In a drone's spreader a toothed belt runs in a chamber that is open below. Close it, because granules in the belt would stop it.

Datum: the disc's axis; x toward the motor; z = 0 at the housing's underside. The belt leaves the axis at 15° to x, between walls 35 mm apart outside that end round the axis and stop at z = 2. It enters a motor chamber open from x = 86.5 to 168 and y = −50 to 64, whose wall toward the axis, from x = 84 to 86.5, stops at z = 2 too. The wall at x = 168 has a pocket 0.8 mm deep from y = 15 to 25, for the vestige of the cover's gate. The pulleys start at z = 3. Only screw heads may hang below z = 0, except near the axis. There the disc's hub, 16 to 16.5 mm across, passes through at 1,100 rpm, and belt pull may shift it by 0.6 mm. Bosses for 2.9 mm tapping screws end at z = 2 at (−18.8, −5), (164.5, −38) and (164.5, 52).

Abrasive dust, fertiliser. 20,000 a year.

Between the housing's underside and the pulleys there are only 3 mm, so the cover is a flat plate 2 mm thick. It lies flush in the opening and leaves 1 mm to the pulleys. Glass-filled nylon keeps so thin a plate stiff and stands the fertiliser; injection moulding gives its outline and sleeve in one shot.

The outline joins a rectangle over the motor chamber, which closes on the end of the wall toward the axis and is 0.2 mm clear of the other three, and a 35 mm tongue along the belt that closes on the ends of the tunnel's walls. A small ear reaches the screw beside the axis. The mould's gate is on the edge at (167.8, 20), where the pocket leaves 1 mm for its vestige.

A rubbing seal would wear in this dust. Instead, a sleeve with a 1.9 mm wall hangs 6 mm down round the hub. With the plate it makes a gap 8 mm long and 1 mm wide: too narrow for granules, yet wider than the 0.6 mm the hub can shift. The sleeve's root is rounded by 1 mm.

The part in FreeCAD (millimetres):

```python
"""Belt cover. The housing's underside, z = 0 in the brief, is at z = 78 here."""

import math
import FreeCAD as App
import Part
from FreeCAD import Vector


def sin(angle):
    return math.sin(math.radians(angle))


def cos(angle):
    return math.cos(math.radians(angle))


def tan(angle):
    return math.tan(math.radians(angle))


def polar(radius, angle):
    return radius * cos(angle), radius * sin(angle)


def rect(x0, x1, y0, y1):
    return [(x0, y0), (x1, y0), (x1, y1), (x0, y1)]


def both_y(half):
    return [*half, *((p[0], -p[1], *p[2:]) for p in reversed(half) if p[1])]


def outline(corners, z, radius=0, inset=0):
    """A wire round a rectangle with rounded corners; a third number gives a corner its own radius."""
    points = [Vector(c[0], c[1], z) for c in corners]
    ends, arcs = [], []
    for i, corner in enumerate(corners):
        p = points[i]
        u = (points[i - 1] - p).normalize()
        v = (points[(i + 1) % len(points)] - p).normalize()
        r = corner[2] if len(corner) > 2 else radius
        if r:
            centre = p + (u + v) * r
            r -= inset
            start, end = centre - v * r, centre - u * r
            middle = centre - (u + v).normalize() * r
            arcs.append(Part.Arc(start, middle, end).toShape())
        else:
            start = end = p + (u + v) * inset
            arcs.append(None)
        ends.append((start, end))
    edges = []
    for i, arc in enumerate(arcs):
        if arc:
            edges.append(arc)
        edges.append(Part.LineSegment(ends[i][1], ends[(i + 1) % len(ends)][0]).toShape())
    return Part.Wire(edges)


def pad(corners, z0, z1, radius=0, draft=1):
    """An extrusion from z0 that narrows toward z1 by its draft."""
    inset = abs(z1 - z0) * tan(draft)
    return Part.makeLoft([outline(corners, z0, radius), outline(corners, z1, radius, inset)], True, True)


def posts(spots, d, z0, z1, draft=1):
    """Round bosses or cored holes, d across at z0, that narrow toward z1."""
    high = abs(z1 - z0)
    axis = Vector(0, 0, 1 if z1 > z0 else -1)
    if draft:
        return [Part.makeCone(d / 2, d / 2 - high * tan(draft), high, Vector(x, y, z0), axis) for x, y in spots]
    return [Part.makeCylinder(d / 2, high, Vector(x, y, z0), axis) for x, y in spots]


SHROUD_Z = 78
BOX = (105, 170, -52, 66)
BELT_COVER_GATE = (BOX[1] - 2.2, 20)
DUST_BORE, DUST_WALL = 18.4, 1.9  # round the disc's hub, with room for the shaft to lean under the belt's pull
BELT_ANGLE = 15
TUNNEL_HALF = 17.5
PARTITION_X = 84
BELT_COVER_TOP = SHROUD_Z + 2
BELT_COVER_SCREWS = [polar(19.5, BELT_ANGLE + 180), (BOX[1] - 5.5, BOX[2] + 14), (BOX[1] - 5.5, BOX[3] - 14)]


def tunnel(half):
    return both_y([(-half, half, half - 0.5), (100, half)])


def make_belt_cover():
    part = pad(rect(PARTITION_X, BELT_COVER_GATE[0], BOX[2] + 2.2, BOX[3] - 2.2), BELT_COVER_TOP, SHROUD_Z, 6)
    belt = pad(tunnel(TUNNEL_HALF), BELT_COVER_TOP, SHROUD_Z).rotated(Vector(0, 0, 0), Vector(0, 0, 1), BELT_ANGLE)
    boss = posts(BELT_COVER_SCREWS[:1], 8, BELT_COVER_TOP, SHROUD_Z)
    collar_d = DUST_BORE + 2 * DUST_WALL
    collar = posts([(0, 0)], collar_d, SHROUD_Z, SHROUD_Z - 6)  # a long, narrow gap round the disc's hub keeps granules out
    part = part.multiFuse([belt, *boss, *collar]).removeSplitter()
    root = [
        e for e in part.Edges
        if isinstance(e.Curve, Part.Circle)
        and abs(e.Curve.Radius - collar_d / 2) < 0.01
        and abs(e.CenterOfMass.z - SHROUD_Z) < 0.01
    ]
    part = part.makeFillet(1, root)
    part = part.cut(posts([(0, 0)], DUST_BORE, SHROUD_Z - 6, BELT_COVER_TOP))
    part = part.cut(posts(BELT_COVER_SCREWS, 3.2, SHROUD_Z, BELT_COVER_TOP, 0))
    return part.removeSplitter()


result = make_belt_cover()
Part.show(result)
```
